A strip of sachets hangs by holes on a belt's outward-pointing pins. Where the belt rounds its left pulley, the strip must not slip off them.

Datum: the pulley's axis, seen from above; angles anticlockwise from the right; heights from the spacers' lower ends.
- The strip hangs at 100 mm radius and travels from 270 to 90 degrees
- To tension the belt, the pulley slides up to 2.5 mm left or right of the datum; the spacers stay
- Pins reach 110 mm radius, with their undersides 2 mm above the datum
- A swinging gate guards the strip down to about 219 degrees; this part takes over after it
- New film arrives from the left on a straight line 100 mm behind the axis, and must pass freely
- Two spacers with M5 threads, at 120 mm radius, 145 and 185 degrees
- A fixed upright post of 14 mm diameter, at 121.7 mm radius and 204 degrees, passes this part's level
- 300 a year

The strip can leave a pin only by moving outward some 10 mm. An arc at 103 mm radius, just under the pins, stops it after 3 mm. That holds with the pulley at the datum. Pushed 2.5 mm to the left, the pulley carries the strip out to 102.5 mm: 0.5 mm past the edge of a 102 mm arc, on which it would rub, but 0.5 mm short of this one. Pushed 2.5 mm to the right, it leaves a gap of 5.5 mm, and the pins still reach 4.5 mm past the arc's edge.

The arc is 10 mm wide, which leaves 1.7 mm to the post, and starts at 212 degrees, clear of the gate. Over its first 9.5 degrees the inner edge closes from about 109 mm to the running radius, so an edge that stands out is led in. The other end is cut nearly flat, about 5 mm inside the new film's line, and leaves that path open.

Two rounded ears reach out to the spacers. Their 5.5 mm holes take M5 screws from below, with about 4 mm of metal round each.

All of this is one flat outline, so it is laser cut from 4 mm 304 without a bend. Tumbling takes the sharpness off the edges that the film rubs, and passivation finishes it.

CAD program (CadQuery, mm):

```python
"""Return keeper. Takes the strip over from the gate, and keeps it on the pins round the left pulley.
Its underside lies on z = 0; its top, z = 4, meets the spacers' lower ends, from which the brief counts heights."""

import math
import cadquery as cq

LOOP_R = 100
KEEPER_T = 4
KEEPER_R = LOOP_R + 3  # the pulley slides up to 2.5 toward the arc
RETURN_KEEPER_W, RETURN_EAR_R, RETURN_EAR_ANGLES = 10, 120, (145, 185)
CLEAR = {3: 3.4, 4: 4.5, 5: 5.5, 6: 6.6, 8: 9}


def polar(r, angle):
    a = math.radians(angle)
    return (r * math.cos(a), r * math.sin(a))


sector = (
    cq.Workplane("XY")
    .polyline([(0, 0), polar(KEEPER_R + 1, 115), (-160, LOOP_R - 2), polar(180, 212), polar(KEEPER_R + 6, 212), polar(KEEPER_R - 1, 200)])
    .close()
    .extrude(KEEPER_T)
)
part = (
    cq.Workplane("XY")
    .circle(KEEPER_R + RETURN_KEEPER_W)
    .circle(KEEPER_R)
    .extrude(KEEPER_T)
    .intersect(sector)
)
for angle in RETURN_EAR_ANGLES:
    ear = cq.Workplane("XY").moveTo(*polar(RETURN_EAR_R - 4, angle)).slot2D(22, 14, angle).extrude(KEEPER_T)
    hole = cq.Workplane("XY").moveTo(*polar(RETURN_EAR_R, angle)).circle(CLEAR[5] / 2).extrude(KEEPER_T)
    part = part.union(ear).cut(hole)

result = part
```
